- Carries a robot's camera head and turns it endlessly, with the head's leads running up its middle.
- Heights from the head's underside, down negative:
  - Head: recess 60 mm wide and 6 mm deep, with four M4 threads on a 46 mm circle.
  - Seal lip: on 28 mm, -5 to -9.
  - Two bearings, 25 × 37 × 7 mm: upper one from -16, 12 mm apart, with a spacer between.
  - Another spacer from -42, then a worm wheel, bore 25 mm, -54 to -82, with a set screw at -76. Rings, spacers and wheel must be clamped together.
  - Slip ring rotor: 16 mm, top at -86.5, with a 3 mm pin reaching 12 mm out at -95.5. It must be taken along without being forced sideways.
  - Fixed slip ring flange: -101.6.
- Plugs up to 14 mm across pass through.
- Load: 100 N sideways, 105 mm above the upper bearing; 5 N m of torque.
- Damp; 60 a year.

Everything lies on one axis, so the spindle is turned from bar. Stainless 303 machines well and does not rust under the seal lip.

A 60 mm flange fills the head's recess, with four countersunk screws from below. Under it a 28 mm length carries the seal and ends in a shoulder at -16. Bearings, spacers and wheel slide onto the 25 mm shaft, and a nut on an M25 × 1.5 thread clamps them all against that shoulder. A small flat takes the wheel's set screw.

The 17 mm bore passes the plugs and leaves a 4 mm wall. The push gives 100 × 105 = 10.5 N m, or 9 MPa in that section.

At the bottom the bore widens to 19 mm, so the rotor has 1.5 mm all round. An open slot, 4 mm wide, takes its pin along, and small errors of alignment do not load the slip ring.

The model, in CadQuery:

```python
"""Pan spindle. The rotor's plugs, 14 across at most, pass its bore one by one."""

import math
import cadquery as cq

CLEAR = {3: 3.4, 4: 4.5, 5: 5.5, 6: 6.6, 8: 9.0}
SINK = {3: 6.72, 4: 8.96, 5: 11.2}  # ISO 10642 heads


def ring(d, count, first=45):
    """Evenly spaced spots on a circle."""
    return [(d / 2 * math.cos(a), d / 2 * math.sin(a)) for a in (math.radians(first + 360 * k / count) for k in range(count))]


TOWER_TOP = 788
NECK_H = 18
COLLAR_H = 74
BASE_Z = TOWER_TOP + NECK_H + COLLAR_H
WHEEL_FACE = 8
WHEEL_HUB_L = 12
MOUNT_Z = 22
SHAFT_D, SHOULDER_D, HEAD_BEARING, RING_SPACER = 25, 28, (25, 37, 7), 12  # 6805
HEAD_Z = 1014
BASE_BOSS = 10
PAN_WHEEL_Z = BASE_Z - BASE_BOSS - MOUNT_Z
PAN_BEARING_Z = BASE_Z - BASE_BOSS + 2
SPINDLE_D, SPINDLE_T, SPINDLE_L, SPINDLE_BORE, SPINDLE_TAIL, SPINDLE_SCREWS = 60, 6, 99, 17, 8, ring(46, 4)
ROTOR_ROOM = (19, 14)
DRIVE_SLOT = (4, 7)
FRAME_Z = (-100, 45)
FLAT = (7, 0.5)

WHEEL_SET_Z = -(WHEEL_FACE + WHEEL_HUB_L) / 2
SPINDLE_Z = HEAD_Z + FRAME_Z[0]
SPINDLE_SEAT = PAN_BEARING_Z + 2 * HEAD_BEARING[2] + RING_SPACER - SPINDLE_Z
SPINDLE_THREAD = (SPINDLE_TAIL - SPINDLE_L, PAN_WHEEL_Z - WHEEL_FACE / 2 - WHEEL_HUB_L + 3 - SPINDLE_Z)  # M25 x 1.5
TAIL_R = 11
SPINDLE_BELOW = [(TAIL_R - 0.5, -SPINDLE_L), (TAIL_R, 0.5 - SPINDLE_L), (TAIL_R, SPINDLE_THREAD[0]), (SHAFT_D / 2 - 1, SPINDLE_THREAD[0]), (SHAFT_D / 2 - 0.01, SPINDLE_THREAD[0] + 1),
                 (SHAFT_D / 2 - 0.01, SPINDLE_SEAT), (SHOULDER_D / 2 - 0.4, SPINDLE_SEAT), (SHOULDER_D / 2, SPINDLE_SEAT + 1), (SHOULDER_D / 2, 0), (SPINDLE_D / 2 - 0.02, 0)]
SPINDLE_ABOVE = [(SPINDLE_D / 2 - 0.6, SPINDLE_T), (SPINDLE_D / 2 - 0.02, SPINDLE_T - 0.6)]
SPINDLE_FLAT = PAN_WHEEL_Z + WHEEL_SET_Z - SPINDLE_Z
SPINDLE_INSIDE = [(ROTOR_ROOM[0] / 2 + 0.3, -SPINDLE_L), (ROTOR_ROOM[0] / 2, 0.3 - SPINDLE_L), (ROTOR_ROOM[0] / 2, ROTOR_ROOM[1] - SPINDLE_L), (SPINDLE_BORE / 2, ROTOR_ROOM[1] + 1 - SPINDLE_L)]

flat = (
    cq.Workplane("XY")
    .box(SHAFT_D / 2 + FLAT[1], SHAFT_D, FLAT[0], centered=(False, True, True))
    .translate((-SHAFT_D, 0, SPINDLE_FLAT))
)
drive_slot = (
    cq.Workplane("YZ", origin=(0, 0, -SPINDLE_L))
    .slot2D(2 * DRIVE_SLOT[1], DRIVE_SLOT[0], 90)
    .extrude(-SHAFT_D / 2)
)

spindle = (
    cq.Workplane("XZ")
    .polyline([*SPINDLE_BELOW, *SPINDLE_ABOVE[::-1], (SPINDLE_BORE / 2, SPINDLE_T), *SPINDLE_INSIDE[::-1]])
    .close()
    .revolve(360, (0, 0, 0), (0, 1, 0))
    .copyWorkplane(cq.Workplane("YX"))
    .pushPoints(SPINDLE_SCREWS)
    .cskHole(CLEAR[4], SINK[4], 90)
    .cut(flat)
    .cut(drive_slot)
)

result = spindle
```
